The shell of an electrical cabinet is a bent sheet that forms its back, its sides and two narrow front lips. This part closes the top and completes the door's frame there. One per machine, 60 a year.

Depths are from the back's outside, widths from the middle:
- The shell is 880 wide and 268 deep, of 2 mm sheet, with its top edge all in one plane.
- Its front lips turn in by 30 at depth 268. From them, rims stand forward to 282, with their inner faces 816 apart. Rims and bends are cut away down to 28 below the roof's top face, and there the lips end 824 apart.
- The door's foam seal presses on a rim that must run on across the top, at the same depth and 30 below the roof.
- The joint to the shell must keep out dust and metal scale.

The roof lies on the shell's top edge and is welded there, so it is the same kind of sheet: 2 mm DC01, laser-cut, bent and coated with the shell. A flat sheet 880 × 268 covers the walls right to their outsides, which leaves an open edge to weld along.

At the front it turns down by 30 and then forward by 14. That brings a rim to depth 282, level with those at the sides, so the foam meets one continuous frame. The rim is 815.6 long and drops between the side rims with 0.2 to spare at each end. The turned-down face above it is 823.6 long, from the fold to 27.8 below the roof's top face, and fills the room between the shell's lips to within 0.2 at each end. If it were as short as the rim, dust and scale would get in at each front corner, outside the foam: through a gap 4.2 wide and 26 high beside the face, and through a slit of 2.2 × 4 in the roof, even with the flat corners brought in to 410 from the middle.

Beyond the face, from 412 outward, the two front corners stay flat and cover the shell's lips. Slits of 0.2 × 4 between corner and fold let the bend form without tearing. Both bends have an inner radius of 2. It has no drilled holes. To keep dust and scale out, the slits, the gaps of 0.2 beside and below the widened ends of the face, and those between the rim's ends and the side rims are welded shut with the joint. The last open to 0.7 at the bend behind the rim, which a weld with filler still bridges in 2 mm sheet.

CAD program (build123d, mm):

```python
"""Cabinet roof. x runs from its middle, y down from its top face, and z forward from the back's outside."""

from build123d import *

def mid(span):
    return (span[0] + span[1]) / 2


def wide(span):
    return span[1] - span[0]


ENDS = (-1, 1)
SHEET = 2  # covers, guards and cabinet
CABINET_W = 880
CABINET_D = 268
CABINET_LIP, CABINET_RIM = 30, 14
Z = Vector(0, 0, 1)


def block(xs, ys, zs, mode=Mode.ADD):
    """A box between three spans, in the part that is being built."""
    with Locations((mid(xs), mid(ys), mid(zs))):
        Box(abs(wide(xs)), abs(wide(ys)), abs(wide(zs)), mode=mode)


def folded(corners, t):
    """Section of a bent sheet: the corners of one face, with the metal to their left; the inner radius is t."""
    face = [Vector(c) for c in corners]
    ways = [(b - a).normalized() for a, b in zip(face, face[1:])]
    sides = [Z.cross(w) for w in ways]
    back = [p + (a + b) * (t / (1 + a.dot(b))) for p, a, b in zip(face, sides[:1] + sides, sides + sides[-1:])]
    with BuildSketch() as shape:
        Polygon(*face, *back[::-1], align=None)
        for p, q, a, b in zip(face[1:], back[1:], ways, ways[1:]):
            outer, inner = (p, q) if a.cross(b).Z > 0 else (q, p)
            fillet(shape.vertices().sort_by_distance(outer)[0], 2 * t)
            fillet(shape.vertices().sort_by_distance(inner)[0], t)
    return shape.sketch


lip, gap = CABINET_W / 2 - CABINET_LIP, 0.2  # the gap to the shell's lips and rims is welded shut
with BuildPart() as roof:
    extrude(Plane.YZ * folded([(CABINET_LIP, CABINET_D + CABINET_RIM), (CABINET_LIP, CABINET_D), (0, CABINET_D), (0, 0)], SHEET), lip + SHEET - gap, both=True)
    block((-CABINET_W / 2, CABINET_W / 2), (0, SHEET), (0, CABINET_D - 2 * SHEET))
    for e in ENDS:
        block((e * (lip + SHEET), e * CABINET_W / 2), (0, SHEET), (0, CABINET_D))
        # The face fills the room between the lips; below it the rim is shorter, and drops between the side rims
        block((e * (lip - SHEET - gap), e * CABINET_W / 2), (CABINET_LIP - SHEET - gap, 2 * CABINET_LIP), (0, 2 * CABINET_D), Mode.SUBTRACT)

result = roof.part
```
